One leg of our children's suspension fork needs a rod that carries the spring's force down to the foot of the leg; 2,000 a year.

Datum is the leg's inner floor. The floor is 6 mm thick with an 8.5 mm hole, and an M8 lock nut 9.2 mm high goes on from below. Once the leg is closed, nobody can reach the rod from above to hold it. At the top a piston, 16 mm long and threaded M8 right through, must seat 98 mm above the floor. Between them the rod slides through a 12.2 mm guide and carries two rubber rings with 11.6 mm bores.

The spring pushes on the piston with up to 1,015 N. Keep the weight down. There is grease inside, and a little water.

The rod is turned from 12 mm bar, which suits both the 12.2 mm guide and the rubber rings' grip. In 7075-T6 it weighs about 35 g; steel would weigh 98 g.

Shoulders at each end of the 98 mm body take the spring's force, so the threads don't. On the floor the shoulder bears outside the 8.5 mm hole: 1,015 N over 56 mm² is 18 MPa. Behind each M8 thread a 6.2 mm neck lets the tool run out, so that floor and piston seat squarely.

The lower stub is 17 mm long: 6 mm of floor, 9.2 mm of nut and 1.8 mm to spare. The upper one is 15 mm, so it stays inside the piston.

A lock nut drags the rod round with it. The lower end therefore has a 4 mm hexagon socket, 5 mm deep, and a key through the nut holds the rod from outside.

The part in FreeCAD (millimetres):

```python
"""Spring rod."""

import math

import FreeCAD as App
import Part
from FreeCAD import Vector

STANCHION_FOOT = 94
PLUG_L = 10
LEG_FLOOR = 16
ROD_D = 12
ROD_STUB = 17
BUFFER_L = 10
PISTON_L = 16
ROD_KEY = 4
ROD_KEY_L = 5
PISTON_AT = STANCHION_FOOT + PLUG_L + BUFFER_L
PLAY = 0.1


def turned(*corners):
    """A solid about Z through corners (diameter, z)."""
    points = [Vector(d / 2, 0, z) for d, z in corners]
    profile = Part.Face(Part.makePolygon(points + points[:1]))
    return profile.revolve(Vector(0, 0, 0), Vector(0, 0, 1), 360)


def key_socket():
    """In the foot of the rod: a hexagon key holds the rod while its nut is tightened."""
    foot = Vector(0, 0, -ROD_STUB)
    r = ROD_KEY / math.cos(math.pi / 6) / 2
    points = [
        foot + Vector(r * math.cos(i * math.pi / 3), r * math.sin(i * math.pi / 3), 0)
        for i in range(6)
    ]
    hexagon = Part.Face(Part.makePolygon(points + points[:1]))
    socket = hexagon.extrude(Vector(0, 0, ROD_KEY_L))
    bore = Part.makeCylinder((ROD_KEY - PLAY) / 2, ROD_KEY_L + 2, foot)
    return socket.fuse(bore).removeSplitter()


length, d = PISTON_AT - LEG_FLOOR, ROD_D
result = turned(
    (0, -ROD_STUB), (8, -ROD_STUB), (8, -2.5), (6.2, -2.5), (6.2, 0), (d, 0),
    (d, length), (6.2, length), (6.2, length + 2.5), (8, length + 2.5),
    (8, length + PISTON_L - 1), (0, length + PISTON_L - 1),
).cut(key_socket())
Part.show(result)
```
